- Shuts the underside of a gripper's housing round its two moving jaws. Datum: centre of the underside, x along the jaws' travel.
- Housing: flat face about 60 x 36 mm. Two pockets to be covered run from x ±5.5 to ±25.5 and y ±17. Their edges are broken 0.3 mm, so at the face they reach x ±25.8 and y ±17.3.
- Jaws: two arms, 12 mm wide, come down through the middle. Their inner faces come as close as x ±8.0. They swing outward, so nothing may stand outside them within y ±6.
- Screws: two ISO 14581 M3 x 6 at y ±11.5, x 0. Nothing may stand proud of the cover, and the screw tips must end less than 4.9 mm above the housing's face.
- Workshop dirt, grease, occasional knocks; 600 a year.

The cover is a flat guard, so it is laser-cut from stainless 304 sheet, then countersunk, milled round its outer edge and tumbled.

The plate is 52 x 35.5 mm, reaching 0.5 mm past the pockets' end walls and 0.75 mm past their sides. The broken edges take 0.3 mm of that, so the plate laps the face by 0.2 mm at the ends and 0.45 mm along the sides, and stays within the 36 mm face. At 34.5 mm wide, it would leave a slit of 0.05 mm open along each side. Two slots, 12.5 mm wide and open at the ends, turn it into an H. They give each arm 0.25 mm a side and let it swing out freely. The crossbar is 14.8 mm wide, so its edge stays 0.6 mm from a fully closed jaw.

Screw heads set the thickness. An M3 head of this type is 1.65 mm high, and in 1.9 mm sheet with a 6.8 mm countersink it sits 0.25 mm below the surface. The tip then ends 4.35 mm inside the housing, under the 4.9 mm limit.

Two screws on the crossbar hold the whole plate. The outer edge is rounded 0.5 mm with a corner-rounding cutter; tumbling only breaks the other edges.

The model, in CadQuery:

```python
"""Cover. H-shaped plate that shuts the pockets; its outer face is on top."""

import cadquery as cq

CHANNEL = 12.5
GUIDE_Y = 11.5
COVER_L, COVER_W, COVER_R, COVER_EDGE, COVER_SLOT_X, COVER_SINK_D = 52, 35.5, 2.5, 0.5, 7.4, 6.8
COVER_T = 1.9  # stock sheet that takes the countersink
CLEAR = {3: 3.4, 4: 4.5}  # clearance holes

cover = (
    cq.Workplane("XY")
    .box(COVER_L, COVER_W, COVER_T, centered=(True, True, False))
    .edges("|Z")
    .fillet(COVER_R)
    .faces(">Z")
    .edges()
    .fillet(COVER_EDGE)
    .faces(">Z")
    .workplane()
    .pushPoints([(-COVER_L / 2, 0), (COVER_L / 2, 0)])
    .rect(COVER_L - 2 * COVER_SLOT_X, CHANNEL)
    .cutThruAll()
    .pushPoints([(0, -GUIDE_Y), (0, GUIDE_Y)])
    .cskHole(CLEAR[3], COVER_SINK_D, 90)
)

result = cover
```
